A cross-shaped vacuum gripper lifts cartons of up to 5 kg. This is its main member, and the vacuum runs inside it. Datum: the cross's centre.

- A steel hub is welded to its rear face at the centre.
- Steel end blocks, 50 mm square, are welded on; their outer faces lie 490 mm apart.
- Two side arms, hollow and 50 wide by 40 high, are welded to its flanks at the centre and need vacuum too.
- The ejector sits on the front, toward the carton: its 8 mm port is 102 mm from the centre, with M4 screws 50 mm to each side.
- Air inside: at most 0.6 l, so that cartons are gripped quickly.
- Suction 0.6 bar; each end cup pulls up to 42 N, 220 mm out.
- 400 a year.

A closed steel tube is beam and air duct in one, so the gripper needs no hoses between its cups. Box tube of 50 x 40 x 4 mm matches the side arms and welds to them flush. It is sawn to 390 mm, which is 490 less the two end blocks.

The bore of 42 x 32 mm holds about 0.52 l. The cups' pull bends the bar with only 42 N x 0.22 m = 9 N m, so strength doesn't set the wall. The ejector's M4 threads do: 4 mm gives them more than five turns. It also welds easily without burning through.

In each flank, a 12 mm hole at the centre opens into a side arm. The front has the 8 mm port and the two threads. The ends stay open toward the blocks, which close them.

CAD program (CadQuery, mm):

```python
"""Long bar."""

import cadquery as cq

CROSS_SPAN = 490
BAR_W = 50
BAR_H = 40
BAR_WALL = 4
AIR_WAY = 8
EJECTOR_X = 102

BAR_END = CROSS_SPAN / 2 - BAR_W
BAR_CORNER = 5
EJECTOR_BOLTS = [(-50, 0), (50, 0)]


def bar(length):
    bore = (
        cq.Workplane("XY")
        .box(length, BAR_W - 2 * BAR_WALL, BAR_H - 2 * BAR_WALL)
        .edges("|X")
        .fillet(BAR_CORNER - BAR_WALL)
    )
    return cq.Workplane("XY").box(length, BAR_W, BAR_H).edges("|X").fillet(BAR_CORNER).cut(bore)


result = (
    bar(2 * BAR_END)
    # left and right
    .faces(">Y")
    .workplane(origin=(0, 0, 0))
    .hole(12)
    # port
    .faces(">Z")
    .workplane(origin=(-EJECTOR_X, 0, 0))
    .hole(AIR_WAY, BAR_WALL)
    # ejector
    .faces(">Z")
    .workplane(origin=(-EJECTOR_X, 0, 0))
    .pushPoints(EJECTOR_BOLTS)
    .hole(4, BAR_WALL)
)
```
